- Carries the battery on top of a long-range drone. Datum: frame centre, x right, y to the tail, mm.
- Rests on 6 mm posts at (±16.5, -34), (±16.5, 43) and (±13, 121), and on two camera cheeks with screws at (±16, -60.5). All are M3, from above.
- The battery lies over the four middle posts; nothing may stand up there.
- Two 20 wide straps go round the deck's edges and must not creep along it.
- A camera mount 25 wide grips the front edge, at y -64.5, in a jaw 3.4 open with crush ribs 2.9 apart.
- A power plug's block stands behind the deck, its front face at y 125.4.
- Up to 123 N on the deck in a full-thrust climb.
- Outdoors, 500 a year.

The jaw at the front suits a 3 mm sheet, so the question is whether 3 mm is strong enough. With all 123 N midway between posts 77 mm apart, the moment is 2370 N mm. Even on the 66 mm that the strap recesses leave, that is 24 MPa. Over the narrow tail, 41 mm wide midway along a 78 mm span, it would be 39 MPa, still well under the 100 MPa or so of phenolic laminate. One flat routed piece does the job.

The deck is 68 mm wide under the battery, 41 mm at the nose and 35 mm at the tail. Each edge has two recesses, 1 mm deep and about 21 mm long at the bottom, that keep the straps in place.

The four middle holes are countersunk to 6.8 mm, so their screws lie flush; the other four are plain. The tail ends at y 125, just short of the plug's block.

The model, in build123d:

```python
"""Top deck."""

from build123d import *

M3_CLEAR = 3.2
SINK_D = 6.8  # countersink for ISO 10642 M3
DECK_T = 3
POST_X, POST_YS = 16.5, (-34, 43)
TAIL_X, TAIL_Y = 13, 121
DECK_X, STRAP_X = 34, 33  # the edge, and the recesses for 20 mm battery straps
DECK_PLAN = [(20.5, -64.5, 4), (21.5, -51, 5), (DECK_X, -43, 3), (DECK_X, -35, 2), (STRAP_X, -33, 2), (STRAP_X, -11, 2),
             (DECK_X, -9, 2), (DECK_X, 15, 2), (STRAP_X, 17, 2), (STRAP_X, 39, 2), (DECK_X, 41, 2), (DECK_X, 55, 6),
             (21, 74, 12), (17.5, 125, 3)]
CAGE_Y = -88
CHEEK_X = 16
TOP_SCREW_Y = 27.5


def pair(x, y):
    return [(x, y), (-x, y)]


def both_sides(half):
    """A whole outline from its right half."""
    return half + [(-x, y, r) for x, y, r in reversed(half)]


def outline(corners, plane=Plane.XY):
    """A sketch through corners given as x, y, radius."""
    with BuildSketch(plane) as sketch:
        Polygon(*[c[:2] for c in corners], align=None)
        for x, y, r in corners:
            if r:
                fillet(sketch.vertices().sort_by_distance((x, y, 0))[0], r)
    return sketch.sketch


POSTS = [p for y in POST_YS for p in pair(POST_X, y)]
TAIL_POSTS = pair(TAIL_X, TAIL_Y)
CHEEK_TOPS = pair(CHEEK_X, CAGE_Y + TOP_SCREW_Y)

with BuildPart() as deck:
    extrude(outline(both_sides(DECK_PLAN)), DECK_T, dir=(0, 0, 1))
    with Locations(*CHEEK_TOPS, *TAIL_POSTS):
        Hole(M3_CLEAR / 2)
    with Locations(*[(x, y, DECK_T) for x, y in POSTS]):  # flush under the battery
        CounterSinkHole(M3_CLEAR / 2, SINK_D / 2, counter_sink_angle=90)

result = deck.part
```
